The platform of an indoor rover carries its equipment, and the team will add more after each trial; ten are needed a year. Positions are x rearward from the axle and y to the right. It rests on two 20 mm rails centred at y = ±74, which start at x = −32 and have a 6 mm slot along the middle of each face. Screws come up from below, M3, at x = −10 and 64, y = ±52.5. A computer case on top takes M2.5 screws at x = −2.5 and 55.5, y = 23.5 and 72.5. A circuit board hangs below on M3 screws at (−62, 55.5), (−12.5, 21.5), (−12.5, −24) and (−48, −24); its plugs end at x = −65 and need cover from bumps. A call button stands on M3 screws at x = 82, y = −55.5 and −18.5. Tyres run outside y = ±87. A hand leans with 100 N at (30, 0).

The 100 N hand sets the thickness. Between the rails the span is 128 mm, so a strip 60 mm wide and 6 mm thick sees 9 MPa. Black cast acrylic carries that, insulates the circuits and needs no finish.

Two of the case's screws lie above a rail, 1.5 mm off the middle of its slot, where no nut would fit. Those four holes are therefore tapped M2.5 in the sheet, and the four for the screws from below are tapped M3. The 6 mm gives enough thread for both.

The outline is 156 × 160 mm. Its front edge at x = −68 stands 3 mm ahead of the plugs, and its sides stay 7 mm inside the tyres. A row of 3.2 mm holes runs round the edge at about 18 mm pitch. It takes the button's screws and leaves places for later equipment. From x = −26 back, the side holes lie over the rails' slots, so equipment there needs M3 slot nuts, slid in from the rails' ends. There are also two 6.5 mm holes near the front. Nothing uses them, and the rails cover all but 1.75 mm of their width, so they can be left out. The laser cuts the sheet, and the threads follow on the mill.

CAD program (OpenSCAD, mm):

```openscad
// Deck.

$fn = 96;
eps = 0.01;

PROFILE = 20;
RAIL_Y = 74;
DECK_L = 156;
DECK_W = 160;
DECK_T = 6;
DECK_FRONT = -68;
DECK_HOLE_D = 3.2;
DECK_MARGIN = 6;
DECK_ROW = 9;
DECK_PORT_D = 6.5;
DECK_PORT_Y = 65.5;
ROW_X = [for (k = [0 : DECK_ROW - 1]) DECK_FRONT + DECK_MARGIN + k * (DECK_L - 2 * DECK_MARGIN) / (DECK_ROW - 1)];
ROW_Y = [for (k = [0 : DECK_ROW - 1]) -RAIL_Y + k * 2 * RAIL_Y / (DECK_ROW - 1)];
EDGE_HOLES = [for (x = ROW_X, y = ROW_Y) if (x == ROW_X[0] || x == ROW_X[DECK_ROW - 1] || abs(y) == RAIL_Y) [x, y]];
DECK_PORTS = [for (side = [-1, 1]) [ROW_X[2], side * DECK_PORT_Y]];
DECK_LUG_X = [-10, 64];
DECK_LUG_SCREW = 11.5;
DECK_SCREWS = [for (side = [-1, 1], x = DECK_LUG_X) [x, side * (RAIL_Y - PROFILE / 2 - DECK_LUG_SCREW)]];
BOARD_REAR_SCREW_X = -12.5;
BOARD_LEFT_SCREW_Y = -24;
BOARD_SCREWS = [
    [ROW_X[0], ROW_Y[DECK_ROW - 2]],
    [BOARD_REAR_SCREW_X, 21.5],
    [BOARD_REAR_SCREW_X, BOARD_LEFT_SCREW_Y],
    [-48, BOARD_LEFT_SCREW_Y]
];
PI_AT = [-6, 20];
PI_MARGIN = 3.5;
PI_PITCH = [58, 49];
PI_HOLES = [for (i = [0, 1], j = [0, 1]) [PI_MARGIN + i * PI_PITCH[0], PI_MARGIN + j * PI_PITCH[1]]];
CASE_SCREWS = [for (p = PI_HOLES) PI_AT + p];


// Cutters through the deck's thickness.
module holes(d, places) {
    for (p = places)
        translate([p[0], p[1], -eps])
            cylinder(d = d, h = DECK_T + 2 * eps);
}


difference() {
    translate([DECK_FRONT, -DECK_W / 2, 0])
        cube([DECK_L, DECK_W, DECK_T]);
    holes(DECK_HOLE_D, concat(EDGE_HOLES, BOARD_SCREWS));
    holes(DECK_PORT_D, DECK_PORTS);
    holes(2.5, CASE_SCREWS);  // tapped M2.5
    holes(3, DECK_SCREWS);  // tapped M3
}
```
